We need the seal between a cabinet's door and its body, to IP54, in dusty and splashed plant rooms at up to 40 °C.

The body presents a flat-faced lip round an opening of 354 x 558 mm. The lip is 9 mm wide, measured outward from the opening. With the door shut, its inner face stands 4.0 mm in front of the lip. The door's flanges leave 389 x 593 mm of room on that inner face.

Two hinges hold the door on the right and two cam locks on the left, so each lock takes about a quarter of the seal's push. A cam closes with a 10 degree ramp on a 31 mm arm; assume friction of 0.2. The operator's key may need no more than 3 N m, and the O-ring and washer in the lock use part of that. The door is opened for service over twenty years. Volume is 3,000 a year.

The key's torque limits how hard this seal may push, so the foam must be soft. I choose polyurethane that needs about 14 kPa at a quarter of its thickness.

At 5.5 mm thick it closes to 4.0, a squeeze of 27%. The frame is 354 x 558 mm inside and 10 wide, so it covers the 9 mm lip and 1 mm beyond. Only the foam on the lip is squeezed. That is at most 16,700 mm², and 14 kPa on it gives 234 N, or 59 N at each lock. At the key this means 59 N x 0.031 m x (0.18 + 0.2) = 0.7 N m, which leaves room for the drag inside the lock.

The frame is cut whole from foam sheet on a steel-rule die, so there is no joint that could open. Its corners are rounded, 6 mm outside and 3 inside. It is bonded to the door. Tightness is to be tested.

The model, in FreeCAD:

```python
"""Door gasket."""

import FreeCAD as App
import Part
from FreeCAD import Vector

OPEN_W = 354
OPEN_H = 558
SEAL_W, SEAL_T = 10, 5.5


def grown(size, by):
    return [side + 2 * by for side in size]


def rounded_block(size, height, radius):
    """Block centred on the origin in x and y, with rounded upright edges."""
    w, h = size
    block = Part.makeBox(w, h, height, Vector(-w / 2, -h / 2, 0))
    upright = [e for e in block.Edges if e.BoundBox.ZLength > height / 2]
    return block.makeFillet(radius, upright)


inside = (OPEN_W, OPEN_H)
width = SEAL_W
thickness = SEAL_T
corner = 6

outer = rounded_block(grown(inside, width), thickness, corner)
opening = rounded_block(inside, thickness, corner / 2)
gasket = outer.cut(opening)

result = gasket
Part.show(result)
```
